- On/off key at the tail of a toy quadcopter; it must be recognisable without print that wears off.
- Datum: switch axis, 10.4 mm behind the body's centre; heights from the ground.
- Switch below: 1.5 mm plunger, top at 21.9 mm, 0.25 mm travel, 2 N.
- Opening: 6.8 mm circle, cut straight 2.6 mm behind the axis. Inside, a recess of 8.4 mm with the same straight edge ends in a seat at 23.9 mm.
- Surrounding surface: part of a ball of radius 95.8 mm, whose highest point is 25.8 mm up at the body's centre. The key should follow it.
- It is fitted from inside, must stay captive, and must not press the switch by itself.
- Quantity: 200,000 a year.

The opening's straight edge already stops the key from turning, so the key takes the same D shape: 6.4 mm across with a flat 2.4 mm behind its axis, 0.2 mm clear all round. That keeps both the symbol and the sloping top the right way round.

The top follows the surrounding ball and stands 0.05 mm above it. The power symbol is moulded in as a groove 0.4 mm wide and 0.3 mm deep, so it cannot rub off like print.

A flange 0.8 mm wider than the key runs round the curved side only, because the recess has no extra room behind the flat. It sits 0.2 mm below its seat, which keeps the switch free, and a stem reaches the plunger.

ABS suits a small visible key, and injection moulding forms the symbol in the same shot. The mould parts at the flange's top.

The model, in FreeCAD:

```python
"""Power button. The origin lies on the ground under the body's centre, and the tail points to +y: the switch axis is at y = 10.4."""

import math

import FreeCAD as App
import Part
from FreeCAD import Vector

WALL = 0.9
CROWN_Z, CROWN_R = 25, 95
PAD_H = 0.8
POWER_Y, POWER_D, POWER_FLAT = 10.4, 6.4, 2.4
SIGN_R, SIGN_W, SIGN_DEPTH = 2.4, 0.4, 0.25
KEY_SEAT_Z = 23.9
KEY_FLANGE = 0.8
STEM_D = 1.5
KEY_LIFT = 0.2  # a button rests on its switch, so far under its seat that no tolerance holds the switch down
FLANGE_Z = KEY_SEAT_Z - KEY_LIFT
BOARD_T = 0.8
BOARD_Z = 19.2
BOARD_TOP = BOARD_Z + BOARD_T
SWITCH, PLUNGER_H = (4.2, 2.8, 1.4), 0.5
SWITCH_TOP = BOARD_TOP + SWITCH[2] + PLUNGER_H


def crown(lift=0):
    """The ball of which the body's top is a part."""
    return Part.makeSphere(CROWN_R + lift, Vector(0, 0, CROWN_Z - CROWN_R))


def raised(outline, lift, base):
    """A pad of that outline whose top follows the crown."""
    pad = outline.translated(Vector(0, 0, base)).extrude(Vector(0, 0, CROWN_Z + 3 - base))
    return pad.common(crown(lift))


def open_arc(r, x):
    """An arc about the switch axis, open to +y between -x and x, with its two ends."""
    y = POWER_Y + math.sqrt(r**2 - x**2)
    right, left = Vector(x, y, 0), Vector(-x, y, 0)
    return Part.Arc(right, Vector(0, POWER_Y - r, 0), left).toShape(), right, left


def power_outline(grow=0):
    r = POWER_D / 2 + grow
    arc, right, left = open_arc(r, math.sqrt(r**2 - POWER_FLAT**2))
    return Part.Face(Part.Wire([arc, Part.makeLine(left, right)]))


def power_sign():
    gap = (SIGN_R + SIGN_W) / 2
    outer, outer_right, outer_left = open_arc(SIGN_R, gap)
    inner, inner_right, inner_left = open_arc(SIGN_R - SIGN_W, gap)
    ring = Part.Face(Part.Wire([
        outer,
        Part.makeLine(outer_left, inner_left),
        inner,
        Part.makeLine(inner_right, outer_right),
    ]))
    bar = Part.makePlane(SIGN_W, SIGN_R - SIGN_W, Vector(-SIGN_W / 2, POWER_Y, 0))
    return [ring, bar]


def key_stem(y):
    """Reaches down to the switch"""
    return Part.makeCone(STEM_D / 2, STEM_D / 2 + 0.1, FLANGE_Z - SWITCH_TOP, Vector(0, y, SWITCH_TOP))


def make_power_button():
    key = raised(power_outline(), PAD_H + 0.05, FLANGE_Z)
    for outline in power_sign():
        groove = outline.extrude(Vector(0, 0, CROWN_Z + 3)).cut(crown(PAD_H - SIGN_DEPTH))
        key = key.cut(groove)
    flange = power_outline(KEY_FLANGE).translated(Vector(0, 0, FLANGE_Z)).extrude(Vector(0, 0, -WALL))
    key = key.fuse(flange).removeSplitter()
    return key.fuse(key_stem(POWER_Y)).removeSplitter()


result = make_power_button()
Part.show(result)
```
